The sensor turret on a patrol vehicle's roof is a white plastic housing, open at its top and front. A dark cover closes that opening and holds the warning lights. x is forward from midway between the axles, z up from the floor.

- Opening: about 456 by 310, seen along a line that leans 35 degrees forward from vertical. The cover lies on the housing's outer surface and carries it on over the opening, up to a flat top at z = 1,272.
- Lights: on each side two bars of 118 × 16, at x = −18 and 108, z about 1,255. Facing forward, one of 84 × 14 at y = ±126, z about 1,190.
- Camera: a lens of 24 looks forward at y = 0, z = 1,161.
- A column of 72, which carries a lidar, passes upwards at x = 92, y = 0. Its head is bonded to the cover's top and holds cover and housing up; the lidar may not rest on the cover.
- Sun and rain. 60 a year.

One cover has to wrap from the top down over the front. Formed straight up, the foot of its front would have only about 5 degrees of draft. It is therefore drawn along the opening's own line, 35 degrees forward, so that top and front both release.

Smoked polycarbonate 3 thick gives a dark surface without paint and stands knocks. The sheet must have a UV-protected face, turned outward, since plain polycarbonate grows brittle in the sun. It is vacuum-formed, trimmed on a router and drilled.

The edge laps the housing by 7 all round, with 0.18 for adhesive, which fixes and seals it in one step. The six light slots are only 0.2 larger than the bars, so a thin bead closes them. The lens hole is 25. The column's hole is 73, which leaves 0.5 all round. The column's head is bonded on the flat top and holds cover and housing, while the lidar's weight goes down the column.

CAD program (CadQuery, mm):

```python
"""Turret cap."""

import math
import cadquery as cq

LENS_T = 3
BOND = 0.18
ROOF_Z = 1100
TURRET_Z = 1272
TURRET = [
    (ROOF_Z, -276, 324, 252, 4, 4), (1135, -273, 321, 249, 4, 4), (1190, -269, 305, 240, 4, 3.6), (1222, -266, 287, 226, 4, 3.3),
    (1238, -236, 272, 184, 3.6, 3.6), (1241, -165, 268, 150, 3.4, 5), (1260, -124, 247, 135, 3.4, 5), (1268, -102, 232, 124, 3.4, 5), (TURRET_Z, -86, 206, 100, 3.4, 4.5)]
SCOOP_Y, SCOOP_END, SCOOP_DRAFT = 231, 105, 3
TURRET_ROUND = (3.2, 2.8)
CAP_TILT = 35
CAP = [(-214, 0), (-208, 80), (-180, 132), (-86, 162), (48, 160), (110, 160), (160, 160), (222, 146), (243, 112), (256, 0)]
STROBE = (118, 16)
CORNER_STROBE = (84, 14)
CAMERA_Z = 1161
CAMERA_LENS = 24
LIDAR_X = 92
PAD_BOSS_D = 72


def bisect(values, value):
    """How many of the sorted values are not above the value."""
    low, high = 0, len(values)
    while low < high:
        middle = (low + high) // 2
        if value < values[middle]:
            high = middle
        else:
            low = middle + 1
    return low


def faired(rows):
    """A fair curve guided by the rows, as a function of their first column."""
    for _ in range(6):
        rows = [rows[0], *(tuple(u + (v - u) * t for u, v in zip(a, b)) for a, b in zip(rows, rows[1:]) for t in (0.25, 0.75)), rows[-1]]
    keys = [r[0] for r in rows]

    def at(key):
        k = min(max(bisect(keys, key), 1), len(keys) - 1)
        t = (key - keys[k - 1]) / (keys[k] - keys[k - 1])
        return [u + (v - u) * t for u, v in zip(rows[k - 1][1:], rows[k][1:])]
    return at


turret_lines = faired(TURRET)


def blend(a, b, radius):
    """The nearer of two surfaces, with a fillet between them."""
    return min(a, b) - max(radius - abs(a - b), 0) ** 3 / (6 * radius ** 2)


def off_waterline(x, y, line, across):
    tail, nose, half, *square = line
    reach, p, q = (nose, square[1], across[1]) if x > 0 else (tail, square[0], across[0])
    u, v = max(x / reach, 1e-6), max(abs(y) / half, 1e-6)
    level = u ** p + v ** q
    return level * math.log(level) / math.hypot(p * u ** (p - 1) / reach, q * v ** (q - 1) / half)


def turret(x, y, z):
    """The turret, with a flat scoop in each side."""
    scoop = abs(y) - SCOOP_Y + (z - ROOF_Z) * math.tan(math.radians(SCOOP_DRAFT)) - max(x - SCOOP_END, 0) ** 2 / 600
    return max(-blend(-off_waterline(x, y, turret_lines(min(z, TURRET_Z)), TURRET_ROUND), -scoop, 5), z - TURRET_Z)


def meet(form, start, way, reach=1200):
    """Where a line from inside the form comes out of it."""
    x, y, z = cq.Vector(start).toTuple()
    a, b, c = cq.Vector(way).normalized().toTuple()
    near, far = 0, reach
    for _ in range(22):
        t = (near + far) / 2
        near, far = (t, far) if form(x + a * t, y + b * t, z + c * t) <= 0 else (near, t)
    return cq.Vector(x + a * t, y + b * t, z + c * t)


def normal(form, p):
    x, y, z = p.toTuple()
    e = 0.05
    return cq.Vector(form(x + e, y, z) - form(x - e, y, z), form(x, y + e, z) - form(x, y - e, z), form(x, y, z + e) - form(x, y, z - e)).normalized()


def spread(curve, start, end, count, keen=45):
    """Parameters that space points evenly along a curve, and closer where it turns."""
    steps = [start + (end - start) * k / (4 * count) for k in range(4 * count + 1)]
    points = [curve(t) for t in steps]
    chords = [b - a for a, b in zip(points, points[1:])]
    turns = [0, *((b.normalized() - a.normalized()).Length for a, b in zip(chords, chords[1:]))]
    for _ in range(40):
        turns = [(a + b + c) / 3 for a, b, c in zip(turns[:1] + turns, turns, turns[1:] + turns[-1:])]
    run = [0]
    for c, t in zip(chords, turns):
        run.append(run[-1] + c.Length + keen * t)
    marks = [(min(bisect(run, s := run[-1] * k / count), 4 * count), s) for k in range(count + 1)]
    return [steps[k - 1] + (steps[k] - steps[k - 1]) * (s - run[k - 1]) / (run[k] - run[k - 1]) for k, s in marks]


def both_sides(half):
    """A section of (point, normal) from its left half, which starts on the centre line."""
    return [tuple(cq.Vector(v.x, -v.y, v.z) for v in spot) for spot in half[:0:-1]] + half


def flattened(section, across):
    """The section with its wall kept in the plane square to 'across'."""
    flat = []
    for p, n in section:
        m = n - across * n.dot(across)
        flat.append((p, m * (1 / m.dot(n))))
    return flat


def fan(form, x, z, first, last, count, across, spread_to):
    """Sections of a form on planes that fan out about a cross axis through (x, z)."""
    def ray(a):
        return lambda b: meet(form, (x, 0, z), (math.cos(math.radians(a)), math.tan(math.radians(b)), math.sin(math.radians(a))))

    def square(a):
        return cq.Vector(-math.sin(math.radians(a)), 0, math.cos(math.radians(a)))

    sections = []
    for a in spread(lambda a: ray(a)(30), first, last, count):
        points = [ray(a)(b) for b in spread(ray(a), 0, spread_to, across)]
        sections.append(both_sides([(p, normal(form, p)) for p in points]))
    return [flattened(sections[0], square(first)), *sections[1:-1], flattened(sections[-1], square(last))]


def curve(section, depth):
    """The section's curve at a depth under the skin, in lengths of about a dozen points."""
    points = [p - n * depth for p, n in section]
    spline = cq.Edge.makeSpline(points, parameters=list(range(len(points))))._geomAdaptor()
    count = max(1, len(points) // 12)
    marks = [round((len(points) - 1) * k / count) for k in range(count + 1)]
    return [
        cq.Edge.makeSpline(points[a:b + 1], tangents=[cq.Vector(spline.DN(k, 1)) for k in (a, b)], parameters=list(range(b - a + 1)), scale=False)
        for a, b in zip(marks, marks[1:])]


def layer(sections, outer, inner):
    """The wall between two depths under the skin."""
    wires = []
    for section in sections:
        a, b = curve(section, outer), curve(section, inner)
        wires.append(cq.Wire.assembleEdges([
            *a, cq.Edge.makeLine(a[-1].endPoint(), b[-1].endPoint()),
            *b[::-1], cq.Edge.makeLine(b[0].startPoint(), a[0].startPoint())]))
    return cq.Workplane(obj=cq.Solid.makeLoft(wires))


def seat(form, start, way, along=(1, 0, 0)):
    """The plane that touches the skin where a line comes out of it."""
    p = meet(form, start, way)
    n = normal(form, p)
    along = cq.Vector(along)
    return cq.Plane(origin=p, xDir=along - n * n.dot(along), normal=n)


def cap_lines():
    return fan(turret, 40, 1040, 5, 145, 72, 48, 48)


TILT = math.radians(CAP_TILT)
CAP_PLANE = cq.Plane(origin=(0, 0, ROOF_Z), xDir=(math.cos(TILT), 0, -math.sin(TILT)), normal=(math.sin(TILT), 0, math.cos(TILT)))


def level_with(form, plane, u, v):
    """The plane, moved to where the skin lies at its point (u, v)."""
    return cq.Plane(origin=meet(form, plane.toWorldCoords((u, v, -40)), plane.zDir), xDir=plane.xDir, normal=plane.zDir)


def strobe_seats(side):
    """Blue and red on the cap's side, blue on its front corner."""
    row = seat(turret, (45, 0, 1255), (0, side, 0))
    return [level_with(turret, row, -63, 0), level_with(turret, row, 63, 0), seat(turret, (0, side * 126, 1190), (1, 0, 0), (-0.55, 0, 1))]


def lamp_slot(plane, size):
    return cq.Workplane(plane).workplane(offset=-22).slot2D(size[0] + 0.2, size[1] + 0.2).extrude(34)


CAP_DEPTHS = (-BOND - LENS_T, -BOND)

mirrored = [(u, -v) for u, v in CAP]
outline = (
    cq.Workplane(CAP_PLANE)
    .spline(mirrored[4:0:-1] + CAP[:5])
    .spline(CAP[4:] + mirrored[-2:3:-1])
    .wire()
    .extrude(400)
)

result = layer(cap_lines(), *CAP_DEPTHS).intersect(outline)

for side in (-1, 1):
    for plane, size in zip(strobe_seats(side), (STROBE, STROBE, CORNER_STROBE)):
        result = result.cut(lamp_slot(plane, size))

# front camera
lens_d = CAMERA_LENS + 1
camera = meet(turret, (0, 0, CAMERA_Z), (1, 0, 0))
result = result.cut(
    cq.Workplane("YZ", origin=camera.toTuple())
    .workplane(offset=-20)
    .circle(lens_d / 2)
    .extrude(20 + 0.7 * lens_d)
)

# lidar pad
result = result.cut(
    cq.Workplane("XY", origin=(LIDAR_X, 0, TURRET_Z))
    .circle(PAD_BOSS_D / 2 + 0.5)
    .extrude(10, both=True)
)
```
